We need the base of a heat sink for a 205 W server processor. It gathers heat from the processor's flat lid, 70 x 50.5 mm, and passes it to fin stacks soldered on top.

Datum: the lid's centre; x along the air, y across it, in mm.
- Three flattened heat pipes, 8.3 x 2 and 106 long, lie along x at y -14, 0 and 14. They must not hold the fins off the base.
- Four screws with 4.6 shoulders pass through at (-48, -35), (0, -35), (0, 35) and (48, 35). Round each, a 9.5 spring presses on the top with about 225 N.
- Two sprung clips pass through at (-48, 35) and (48, -35); their legs need a 5 mm hole.
- Air-duct walls stand 89.4 apart, centred on y 0.
- Between the lid and the fins' feet, 5.2 is free in height.

Yearly need: 80,000.

The lid covers little more than a third of the base, so the heat must first spread sideways. Copper does that best among ordinary metals. The base is a blanked plate, 110 x 88 x 4 mm, which leaves 0.7 mm to the duct wall on each side.

Three grooves, 8.5 mm wide and 2.1 mm deep, take the heat pipes. Each pipe lies 0.1 mm below the surface, so the fins sit flat on the plate and solder fills the rest. Under the grooves 1.9 mm of copper remains. They run out at both ends, so a cutter mills each in one straight pass.

All six holes are 5 mm. That gives the screw shoulders 0.2 mm of play at each side, and the plate can settle flat on the lid under its springs.

Nickel plating, 4 µm thick, keeps the copper bright and takes solder.

The model, in FreeCAD:

```python
"""Sink base."""

import FreeCAD as App
import Part
from FreeCAD import Vector

SINK = (110, 88)
SINK_T = 4
SINK_SCREWS, SINK_CLIPS = [(-48, -35), (0, -35), (0, 35), (48, 35)], [(-48, 35), (48, -35)]
PIPE_GROOVE = (8.5, 2.1)
PIPES_Y = (-14, 0, 14)

plate = Part.makeBox(*SINK, SINK_T, Vector(-SINK[0] / 2, -SINK[1] / 2, 0))
upright = [e for e in plate.Edges if abs(e.tangentAt(e.FirstParameter).z) > 0.9]
plate = plate.makeFillet(2, upright)

holes = [Part.makeCylinder(2.5, SINK_T + 2, Vector(x, y, -1)) for x, y in SINK_SCREWS + SINK_CLIPS]
grooves = [
    Part.makeBox(
        SINK[0] + 2,
        PIPE_GROOVE[0],
        PIPE_GROOVE[1] + 1,
        Vector(-SINK[0] / 2 - 1, y - PIPE_GROOVE[0] / 2, SINK_T - PIPE_GROOVE[1]),
    )
    for y in PIPES_Y
]

result = plate.cut(holes + grooves).removeSplitter()
Part.show(result)
```
